Please design the stage that forms the inner side of a diffusion pump's lowest ring jet and carries the stages above. Heights start at the top edge of the cylinder below, which is 304, 144 mm inside and 146 mm outside; your piece is welded to that edge.

The next stage rests on yours with a flat ledge at height 51, between radii 49 and 52.4. Below the ledge it has a bore of 110.8 mm that must be centred. Its skirt then flares: the inside passes radius 55.4 at height 42, 74.2 at 34 and 79 at 13. Between your piece and that skirt we want a ring throat of 2 to 3.5 mm, fed evenly with vapour from inside. Vapour for the upper jet must also pass up the middle, round a 38 mm tube.

The stages above weigh under 2 kg, and a cap screwed finger tight on a central M4 rod clamps them down on your piece with about 300 N more, in oil vapour at up to 240 °C. The upper stages must lift off freely. 300 a year.

Seat, centring and throat can all come from one stepped cup, spun from 1 mm 304 so that it welds edge to edge to the cylinder below.

The crown's top is at height 51 and carries the ledge. Its outside is 110 mm, which leaves the next stage 0.4 mm a side, so it is centred but lifts off. An 80 mm hole in the crown lets vapour past the 38 mm tube.

The deck's top is 20 mm lower, at height 31. Its outer edge has a 4 mm radius, three thicknesses inside plus the wall, as spinning needs. From that edge to the skirt the throat is 2.6 mm, set by the seat without adjustment.

Twenty-four 10 mm holes on a 63 mm radius feed the jet. Together they are 1,885 mm² against about 1,230 mm² in the throat, so the throat controls the flow. They lie wholly on the flat of the deck, with 6.5 mm of metal between them.

Weight and clamp together press with about 320 N, or 0.93 N per mm round the 110 mm crown. Across the 18 mm deck, held at both edges, that bends the 1 mm sheet to about 50 MPa, against some 120 MPa of proof strength for 304 at 240 °C. The holes lie midway, where the bending is least.

CAD program (FreeCAD, mm):

```python
"""Lower nozzle. z = 0 is the underside of the crown, 50 mm above the top edge of the cylinder below."""

import FreeCAD as App
import Part
from FreeCAD import Vector
import math

BOILER_Z = 48
SPIN_R = 3  # corner radius of a spun piece, in thicknesses
FLOOR_T = 9
FLOOR_Z = BOILER_Z + FLOOR_T
JET_T, JET_R, JET_BASE_H = 1, 73, 163
LOWER_NOZZLE_Z = 270
LOWER_NOZZLE = [(40, 0), (54, 0), (54, -20), (JET_R - JET_T, -20), (JET_R - JET_T, FLOOR_Z + JET_BASE_H - LOWER_NOZZLE_Z)]
LOWER_PORTS = (63, 24)
PORT_D = 10


def rounded(points, radii):
    """Closed wire through points, with a radius at each right-angled corner after the first."""
    edges = []
    start = points[0]
    for before, corner, after, r in zip(points, points[1:], points[2:] + points[:1], radii):
        if r == 0:
            edges.append(Part.LineSegment(start, corner).toShape())
            start = corner
            continue
        u = (before - corner).normalize()
        v = (after - corner).normalize()
        a, b = corner + u * r, corner + v * r
        middle = corner + (u + v) * (r * (1 - math.sqrt(0.5)))
        edges.append(Part.LineSegment(start, a).toShape())
        edges.append(Part.Arc(a, middle, b).toShape())
        start = b
    edges.append(Part.LineSegment(start, points[0]).toShape())
    return Part.Wire(edges)


def spun(profile, wall):
    r = SPIN_R * wall
    inner = [Vector(x, 0, z) for x, z in profile]
    # the wall lies above and outside the profile
    outer = [p + Vector(wall, 0, wall) for p in inner]
    outer[0].x = inner[0].x
    outer[-1].z = inner[-1].z
    radii = [r + wall, r - wall, r + wall, 0, 0, r, r, r, 0]
    section = Part.Face(rounded(outer + inner[::-1], radii))
    return section.revolve(Vector(0, 0, 0), Vector(0, 0, 1), 360)


profile = LOWER_NOZZLE
ports = LOWER_PORTS

part = spun(profile, JET_T)

port_r, port_count = ports
holes = []
for i in range(port_count):
    angle = 2 * math.pi * i / port_count
    base = Vector(port_r * math.cos(angle), port_r * math.sin(angle), profile[2][1] - 2 * JET_T)
    holes.append(Part.makeCylinder(PORT_D / 2, 4 * JET_T, base))

result = part.cut(holes)
Part.show(result)
```
